An air cushion lines a metal cuff behind the thigh and takes up changes in the leg's girth. This piece is the cushion's rear skin, which lies against the cuff.

- Cuff: 77.5 mm inside radius, 70 mm high, with windows of 20 x 21 mm behind the cushion. The cushion must not show above or below it.
- Air room: 80° of arc and 58 mm high, closed in front by a second skin that has to be joined to this one airtight, all round.
- Valve: a 7 mm body with an 11 mm flange on the air side. It leaves through a hole in the cuff at mid-height, 26° from the cushion's middle toward the brace.
- Pressure 0.1 bar, filled by hand; the leg pushes with up to 70 N.
- Body heat, sweat and daily flexing.
- 40 a year.

The cuff backs this skin except at its windows. If the leg's 70 N bears on only half of the air room, which is 99 mm wide across its chord and 58 mm high, it adds 0.24 bar to the 0.1 bar of filling. On 20 x 21 mm, 0.34 bar makes only 14 N, so the skin needs tightness and a good seam more than strength. TPU-coated nylon, 0.5 mm thick, gives both, since its coating can be heat-sealed to the front skin and the valve's flange. It is cut flat and takes the cuff's curve when fitted.

Round the air room I add a 5 mm seam on every side. That makes the piece 68 mm high, 1 mm inside the cuff's edge at top and bottom, and 87° long, about 118 mm of arc.

The valve's hole is 7 mm, a close fit on the body, so the flange has a full ring to seal to. It lies 35 mm from the middle. The flange then ends about 13 mm short of the seam, and the two seals can be made separately.

The model, in FreeCAD:

```python
"""Thigh bladder back. The origin is on the cuff's axis at mid-height, with the cushion's middle on +Y and the valve toward +X."""

import math
import FreeCAD as App
import Part
from FreeCAD import Vector

CUFF_T = 2.5
FILM_T = 0.5
BLADDER_H = 68
BLADDER_SEAM = 5
VALVE_D = 7
VALVE_ANGLE = 44  # in the nook between cuff and housing, where a seat can't touch it and a hand can
THIGH_CUFF = dict(r=80, middle=70, bladder=40)
UPRIGHT = App.Rotation(Vector(1, 0, 0), -90)  # turns Z to +Y, so that the valve's hole goes out through the skin


def polar(r, angle):
    return Vector(r * math.cos(math.radians(angle)), r * math.sin(math.radians(angle)), 0)


def curved(r, thickness, start, end):
    """The edge-on view of a strip that lies on radius r, outside it."""
    inner, outer = ([polar(radius, angle) for angle in (start, (start + end) / 2, end)] for radius in (r, r + thickness))
    return Part.Face(Part.Wire([
        Part.Arc(*outer).toShape(),
        Part.LineSegment(outer[2], inner[2]).toShape(),
        Part.Arc(*inner[::-1]).toShape(),
        Part.LineSegment(inner[0], outer[0]).toShape(),
    ]))


def valve_place(cuff):
    """On the inside of the bladder's back, Z pointing out through the cuff."""
    turn = App.Placement(Vector(0, 0, 0), App.Rotation(Vector(0, 0, 1), VALVE_ANGLE - cuff["middle"]))
    return turn * App.Placement(Vector(0, bladder_sizes(cuff)[0], 0), UPRIGHT)


def bladder_sizes(cuff):
    """The radius on which its two skins are sealed together, and half the angle that they span."""
    r = cuff["r"] - CUFF_T - FILM_T
    return r, cuff["bladder"] + math.degrees(BLADDER_SEAM / r)


cuff = THIGH_CUFF

r, span = bladder_sizes(cuff)
profile = curved(r, FILM_T, 90 - span, 90 + span).translated(Vector(0, 0, -BLADDER_H / 2))
back = profile.extrude(Vector(0, 0, BLADDER_H))
hole = Part.makeCylinder(VALVE_D / 2, 4 * CUFF_T, Vector(0, 0, -2 * CUFF_T))
back = back.cut(hole.transformed(valve_place(cuff).toMatrix()))

result = back
Part.show(result)
```
